- Job: one of four feet that hold an underwater vehicle's base plate off the ground, so that weights hung below the plate stay clear.
- Plate: 5 mm laminate, underside 28 mm above the ground, with one 5.5 mm hole over each foot's axis. It is fitted and removed from above.
- Load: the vehicle weighs 19 kg. Set down hard, it may land on one foot with twice its weight, 370 N.
- Room: a circle of 60 mm diameter under the plate is free.
- Surroundings: salt water, wet concrete, boat decks and tiled pool edges, which it must not scratch.
- Needed: 240 a year.

The foot has to carry 370 N, survive salt water and be kind to tiles. Acetal does all three without a coating and takes up little water.

The shape is round about one screw, so I turn it from bar. The top is 24 mm across, to spread the load on the laminate. Over the lower 20 mm it tapers to a 16 mm sole with a 1 mm chamfer, which leaves a flat of 14 mm. On that flat, 370 N / 154 mm² gives 2.4 MPa, far below what acetal bears.

An M5 thread 13 mm deep opens at the top. An M5 x 16 screw through the 5 mm plate engages 11 mm of it, more than two diameters, which suits a thread in plastic. The hole stops well above the sole, so no metal can touch the ground.

The model, in FreeCAD:

```python
"""Foot."""

import FreeCAD as App
import Part
from FreeCAD import Vector

FOOT_H, FOOT_TOP_D, FOOT_SOLE_D = 28, 24, 16
PITCH = {2: 0.4, 2.5: 0.45, 3: 0.5, 4: 0.7, 5: 0.8, 10: 1}
Z = Vector(0, 0, 1)


def tapped(at, along, size, depth):
    """A thread of that depth in a hole drilled three pitches deeper; it ends in the drill's point."""
    d = round(size - PITCH[size], 2)
    drilled = round(depth + 3 * PITCH[size], 1)
    thread = Part.makeCylinder(size / 2, depth, at, along)
    bore = Part.makeCylinder(d / 2, drilled, at, along)
    point = Part.makeCone(d / 2, 0, 0.3 * d, at + along * drilled, along)
    return thread.multiFuse([bore, point]).removeSplitter()


sole = Part.makeCone(FOOT_SOLE_D / 2 - 1, FOOT_SOLE_D / 2, 1)
taper = Part.makeCone(FOOT_SOLE_D / 2, FOOT_TOP_D / 2, FOOT_H - 9, Vector(0, 0, 1))
top = Part.makeCylinder(FOOT_TOP_D / 2, 8, Vector(0, 0, FOOT_H - 8))
FOOT_THREAD = tapped(Vector(0, 0, FOOT_H), -Z, 5, 13)

foot = sole.multiFuse([taper, top]).removeSplitter()
foot = foot.cut(FOOT_THREAD)

result = foot
Part.show(result)
```
